- Two hinged metal shells close round a shielded cable. This part locks them together and earths body and cable screen to the upper shell.
- Datum (mm): x back from the port's face, y up from the jack's mid-plane, z from the centre.
- Upper shell: inner back face at y 9.85 with two 1.2 pegs at x 28.7, z ±3.4. Rear wall's inner face at x 31.45, leaning 1 degree, with openings at |z| 5.7 to 7.4.
- Lower shell: eyes at y 0.5 to 2.95, |z| 6.1 to 7.4, in tabs whose front face is at x 32.7.
- Body: flat metal at y 8.0, x 16.1 to 18.8, |z| up to 5.5.
- Cable: 5.5 to 8 across, resting on y -4.8; the wire cap leaves |z| under 2.6 free.
- Hinges have 0.15 play. A hand pull of 10 to 30 N on the lower shell should open it, 20 times or more.
- Quantity: 500,000 a year, indoors.

Locking and earthing all need spring force from the same place, so one strip does them: 301 stainless, 0.3 mm thick, from a progressive die. Inside bend radii are 1.2 mm, four thicknesses, which this hard strip needs.

A flat web sits over the pegs. Two arms turn down along the rear wall, and each has a barb bent up from its edge that passes through the wall into an eye. The barbs reach 0.7 mm past the tab's front face, more than four times the hinge play. Because they stand on long arms, a firm pull bends them out instead of breaking them.

Forward, a finger 2.4 mm wide slopes down at 24 degrees to the body. Its low point is formed at y 7.7, 0.3 mm below the flat. Formed at y 8.0 it would only just touch, with no preload, and the hinge play could lift it off; now 0.15 mm of bend is left when all the play is taken up. The slope sets the low point at x 16.6, on the flat. At 20 degrees the finger would be longer and land at x 15.7, in front of it. Rearward, a longer finger drops through the cap's gap and ends near y 0.1. The thinnest cable tops out at y 0.7, so even that one lifts the tip. The finger tapers towards its end. With the thickest cable it is worked hard, so its force needs testing.

The model, in FreeCAD:

```python
"""Wing spring."""

from math import copysign, cos, radians, sin, tan

import FreeCAD as App
import Part
from FreeCAD import Vector

CORE_DRAFT = 1.0
NOSE_Y = 8.0
WEB_Y = 9.85
HOOK_WING_END, WALL = 32.55, 1.1
TAB_X = 32.7
TAB_EYE = (0.5, 2.95, 6.1, 7.4)
PEG_X = 28.7
PEG_Z = 3.4
PEG_D = 1.2
SPRING_T, SPRING_R, SPRING_X0, SPRING_X1 = 0.3, 1.2, 21.4, 23.0
ARM_ZS, ARM_END_Y = (1.7, 3.1, 3.6, 4.2, 5.0, 5.75), 0.9  # the steps of the catch arms' edges
BARB_H, BARB_ANGLE, BARB_CREST = 0.75, 5, 0.2  # the barbs stand off their arms, so that a firm pull on the lower shell bends them out of the eyes
EARTH_Z, EARTH_ANGLE, EARTH_PRELOAD = 1.2, 24, 0.3  # the finger is formed below the body's flat by twice the hinge play
SCREEN_ZS = (1.2, 0.85, 0.45)
PLAY = 0.1
SIDES = (1, -1)


def lean(length, angle):
    return length * tan(radians(angle))


def polygon_face(points):
    return Part.Face(Part.makePolygon(points + points[:1]))


def strip(start, heading, edges, steps, t, r):
    """A formed strip between two z edges. Steps along its middle are a flat, a bend in degrees to the left, and any edges that the flat tapers to."""
    at, up = Vector(*start, 0), Vector(0, 0, 1)
    parts = []
    for flat, bend, *taper in steps:
        z0, z1 = taper or edges
        way = Vector(cos(radians(heading)), sin(radians(heading)), 0)
        left = up.cross(way)
        side = left * (t / 2)
        outline = [(0, edges[0]), (flat, z0), (flat, z1), (0, edges[1])]
        face = polygon_face([at + side + way * x + up * z for x, z in outline])
        parts.append(face.extrude(left * -t))
        at, edges = at + way * flat, (z0, z1)
        if bend:
            centre, a = copysign(r + t / 2, bend), radians(bend)
            section = polygon_face([at - side + up * z0, at + side + up * z0, at + side + up * z1, at - side + up * z1])
            parts.append(section.revolve(at + left * centre, up * copysign(1, bend), abs(bend)))
            at = at + way * (centre * sin(a)) + left * (centre * (1 - cos(a)))
            heading += bend
    return parts[0].multiFuse(parts[1:]).removeSplitter()


def slant(rise, angle, r):
    """The flat of a strip that steps aside by rise, between two bends of middle radius r."""
    a = radians(angle)
    return (rise - 2 * r * (1 - cos(a))) / sin(a)


def wing_spring_strips():
    """The edges at the root and the steps of the earth finger, the screen finger, a catch arm and its barb."""
    r, (z0, z1, z2, z3, z4, z5), (root, waist, tip) = SPRING_R + SPRING_T / 2, ARM_ZS, SCREEN_ZS
    earth = [(PLAY, EARTH_ANGLE), (slant(WEB_Y - NOSE_Y - SPRING_T + EARTH_PRELOAD, EARTH_ANGLE, r), -2 * EARTH_ANGLE), (0.3, 0)]
    # The screen finger's lower knee hangs to y 2.2; the thickest cable tops out at y 3.2, so it lifts the knee as well as the tip
    screen = [(0.3, -18), (2.4, -70, -waist, waist), (4.1, 64), (5.6, 0, -tip, tip)]
    # The arm lies along the rear wall, whose draft it follows
    wall, length = HOOK_WING_END - WALL, WEB_Y - SPRING_T - SPRING_R - ARM_END_Y
    bend_x, barb_w = wall - lean(length + ARM_END_Y, CORE_DRAFT) - SPRING_T - SPRING_R, TAB_EYE[1] - PLAY - ARM_END_Y
    web, leg = bend_x - SPRING_X1, length - barb_w
    arm = [(web / 2, 0, z0, z4), (web / 2, CORE_DRAFT - 90), (leg / 2, 0, z0, z5), (leg / 2, 0, z2, z5), (barb_w, 0, z3, z5)]
    reach = TAB_X + BARB_H - wall - SPRING_R
    crest = barb_w - lean(reach, BARB_ANGLE)
    barb = [(PLAY, 90), (reach, 0, crest - BARB_CREST, crest)]
    return ((-EARTH_Z, EARTH_Z), earth), ((-root, root), screen), ((z1, z4), arm), ((0, barb_w), barb)


y, (earth, screen, arm, barb) = WEB_Y - SPRING_T / 2, wing_spring_strips()
spring = Part.makeBox(
    SPRING_X1 - SPRING_X0, SPRING_T, 2 * ARM_ZS[4], Vector(SPRING_X0, WEB_Y - SPRING_T, -ARM_ZS[4])
)

# One finger presses on the body, and one on the cable's folded-back screen
spring = spring.fuse(strip((SPRING_X0, y), 180, *earth, SPRING_T, SPRING_R))
spring = spring.fuse(strip((SPRING_X1, y), 0, *screen, SPRING_T, SPRING_R))

# Two arms, each with a barb bent up from its edge, which snaps into a tab's eye
leaf = strip((SPRING_X1, y), 0, *arm, SPRING_T, SPRING_R)
end = min(leaf.Faces, key=lambda face: face.CenterOfMass.y).CenterOfMass
up = Vector(0, 0, 1)
along = Vector(-sin(radians(CORE_DRAFT)), cos(radians(CORE_DRAFT)), 0)
hook = strip((0, 0), 0, *barb, SPRING_T, SPRING_R)
hook.Placement = App.Placement(
    Vector(end.x, end.y, ARM_ZS[-1] - PLAY), App.Rotation(up, along.cross(up), along, "ZXY")
)
leaf = leaf.fuse(hook).removeSplitter()
spring = spring.multiFuse([leaf, leaf.mirror(Vector(0, 0, 0), Vector(0, 0, 1))]).removeSplitter()

peg_holes = [
    Part.makeCylinder((PEG_D + PLAY) / 2, SPRING_T, Vector(PEG_X, WEB_Y - SPRING_T, side * PEG_Z), Vector(0, 1, 0))
    for side in SIDES
]
result = spring.cut(peg_holes).removeSplitter()
Part.show(result)
```
